A copper tap conductor in an outdoor line clamp must not touch the clamp's aluminium body. This part lines the body where the tap lies.

- It fills a straight channel 86.5 mm long and 2.6 mm deep, 11.5 mm wide at the floor and 10.7 mm at the mouth, with floor corners of 0.6 mm radius. One lip of the channel is pressed onto it after fitting.
- The tap is stranded copper, 5.1 to 12.5 mm across. It lies lengthwise and may settle up to 1.6 mm to one side of the middle.
- Three bolts, 29.5 mm apart, each press the tap down with up to 7.3 kN.
- It passes 250 A from the tap into the aluminium, through an oxide skin on the strands.
- Rain must not start corrosion between liner and body in 25 years.
- Yearly need: 100,000.

The liner has the same section from end to end, so it is drawn as a copper ETP bar with its teeth already formed, then sawn to length. ETP copper conducts well and is the tap's own metal.

Its flanks lean in by 0.4 mm a side, which gives the pressed lip something to hold. The face is a shallow hollow of 12 mm radius. That is nearly twice the radius of the thickest tap, so every size rests on the hollow's floor and not on its edges.

Seven vee furrows, 0.35 mm deep and 1.2 mm apart, leave lengthwise teeth that break the oxide and bite between strands. The hollow leaves at least 1.7 mm of copper, and 1.35 mm under the middle furrow.

Back and flanks get 10 µm of tin where they meet aluminium; the toothed face stays bare. Tin alone would not stop corrosion once rain got into the seams, so the tinned sides bed in zinc-loaded joint compound, which the lip squeezes into the seams as it is pressed. The back's flat offers about 870 mm², so 250 A is only 0.29 A/mm².

CAD program (build123d, mm):

```python
"""Base insert."""

from math import cos, degrees, radians, sin
from build123d import *

BOLTS = 3
BOLT_SPACING = 29.5
CAP_LENGTH = 27.5
BASE_LENGTH = (BOLTS - 1) * BOLT_SPACING + CAP_LENGTH
EDGE_R = 0.6
TOOTH_DEPTH, TOOTH_PITCH = 0.35, 1.2
BASE_INSERT_WIDTH = 11.5
BASE_INSERT_R, BASE_INSERT_FURROWS = 12, 7
INSERT_HEIGHT, INSERT_WEB = 2.6, 1.7
DOVETAIL = 0.4
LIP_OPEN = 0.4  # play beside the insert before the lip is crimped


def polar(centre, radius, angle):
    return centre[0] + radius * cos(radians(angle)), centre[1] + radius * sin(radians(angle))


def furrow_angles(radius, count, middle=270):
    """Where the vee furrows between the lengthwise teeth lie in a round groove."""
    return [middle + (k - (count - 1) / 2) * degrees(TOOTH_PITCH / radius) for k in range(count)]


def insert_furrows(radius, count):
    return [polar((0, INSERT_WEB + radius), radius + TOOTH_DEPTH, angle) for angle in furrow_angles(radius, count)]


def dovetail(x, width, floor, mouth, crimped=True):
    """An insert's dovetail from the outer lip inward. The lip is extruded open and crimped shut after fitting."""
    inner, outer = x - width / 2, x + width / 2 + (0 if crimped else LIP_OPEN)
    return [(outer - DOVETAIL, mouth), (outer, floor), (inner, floor), (inner + DOVETAIL, mouth)]


def insert_section(width, radius, count):
    with BuildSketch() as section:
        Polygon(*reversed(dovetail(0, width, 0, INSERT_HEIGHT)), align=None)
        fillet(section.vertices().group_by(Axis.Y)[0], EDGE_R)
        with Locations((0, INSERT_WEB + radius)):
            Circle(radius, mode=Mode.SUBTRACT)
        with Locations(*insert_furrows(radius, count)):
            Rectangle(TOOTH_PITCH, TOOTH_PITCH, rotation=45, align=Align.MIN, mode=Mode.SUBTRACT)
    return section.sketch


with BuildPart() as insert:
    with BuildSketch(Plane.XZ):
        add(insert_section(BASE_INSERT_WIDTH, BASE_INSERT_R, BASE_INSERT_FURROWS))
    extrude(amount=BASE_LENGTH / 2, both=True)  # one strip from end to end

result = insert.part
```
